All supplies of a robot enter at the back of its base, through one removable panel. Datum: centre of the opening, seen from outside, x right, y up, mm.

- Base: opening 296 x 100, in a flat face 350 x 132; a 1 mm rubber gasket lies between. M5 screws.
- Power socket: body 106 x 34 at (80, 10), long side level; M4 screws at ±65, ±16 from its centre.
- Signal socket: body 46 x 34 at (-26, 0), long side upright; M4 screws at ±16 across, ±35 up.
- Air union and tool socket: 16 mm bodies at (52, -36) and (100, -36), with nuts behind.
- Circuit board behind, centred at (-97, 0), on M3 posts at ±40, ±40.
- The power socket brings in 200 V. The screens of the encoder cables are earthed to the panel through the board's posts. The base has an M6 earth screw inside.
- Sockets are fitted from outside. Plugs are pulled by hand.
- Scale dust must stay out. 1,500 a year.

The panel has to press a gasket evenly and hold every socket, so it is one flat plate, 344 x 126 mm. Laser-cut S235 needs no tool for its windows, and paint protects it.

At 4 mm the plate is thick enough to be tapped. The M4 threads get nearly six turns and the M3 threads eight, so the power and signal sockets and the board posts need no loose nuts behind.

Eight M5 screws run round the rim, at (±160, ±36) and (±55, ±57). No two neighbours are more than 110 mm apart, which keeps the gasket pressed between them. Above and below the opening the gasket still has 13 mm of width.

The windows are 2 mm larger than the socket bodies, and the round holes 16.3 mm, so paint does not block them.

The panel lies on rubber, and the heads of its M5 screws bear on paint, so neither gives it a sure earth. It therefore has an M5 thread at (20, -36), five turns deep, for a 6 mm2 green-yellow lead to the base. All threads are plugged while the plate is painted, and the flange of the M5 plug leaves a ring 14 mm across bare on the back, for the lead's lug. An M5 x 8 screw with a toothed washer holds the lug, and shuts the thread against dust. The M3 threads stay bare too, so the posts earth the screens.

The base's earth screw already holds the power socket's earth wire, and each such wire needs a screw of its own. The base's designer is asked for a second M6 thread, 18 mm beside the first. The wiring's designer is asked for the lead, 550 mm long with an M5 and an M6 ring, so that the panel can come out by a hand's breadth with its earth still on.

The part in CadQuery (millimetres):

```python
"""Connector panel."""

import cadquery as cq


def four(u, v):
    return [(u, v), (-u, v), (-u, -v), (u, -v)]


PANEL_W = 344
PANEL_H = 126
PANEL_T = 4
PANEL_SCREWS = four(160, 36) + four(55, 57)
SOCKETS = {"Power": (cq.Plane((80, 10, PANEL_T), (1, 0, 0), (0, 0, 1)), 106),
           "Signal": (cq.Plane((-26, 0, PANEL_T), (0, 1, 0), (0, 0, 1)), 46)}
AIR_AT, TOOL_AT, PORT_D = (52, -36), (100, -36), 16
EARTH_AT = (20, -36)  # the earth lead is screwed on from behind, where a ring 14 mm across is kept free of paint
BOARD_AT = -97
BOARD_SPOTS = four(40, 40)

piece = (
    cq.Workplane("XY")
    .box(PANEL_W, PANEL_H, PANEL_T, centered=(True, True, False))
    .edges("|Z").fillet(6)
    .faces(">Z").workplane(origin=(0, 0, PANEL_T))
    # panel screws
    .pushPoints(PANEL_SCREWS).hole(5.5)
    # ports
    .pushPoints([AIR_AT, TOOL_AT]).hole(PORT_D + 0.3)
    # board screws
    .pushPoints([(BOARD_AT + x, y) for x, y in BOARD_SPOTS]).hole(3)
    # earth screw
    .pushPoints([EARTH_AT]).hole(5)
)

for on, length in SOCKETS.values():
    window = cq.Workplane(on).rect(length + 2, 36).extrude(-PANEL_T).edges("|Z").fillet(2)
    socket_screws = cq.Workplane(on).pushPoints(four(length / 2 + 12, 16)).circle(4 / 2).extrude(-PANEL_T)
    piece = piece.cut(window).cut(socket_screws)

result = piece
```
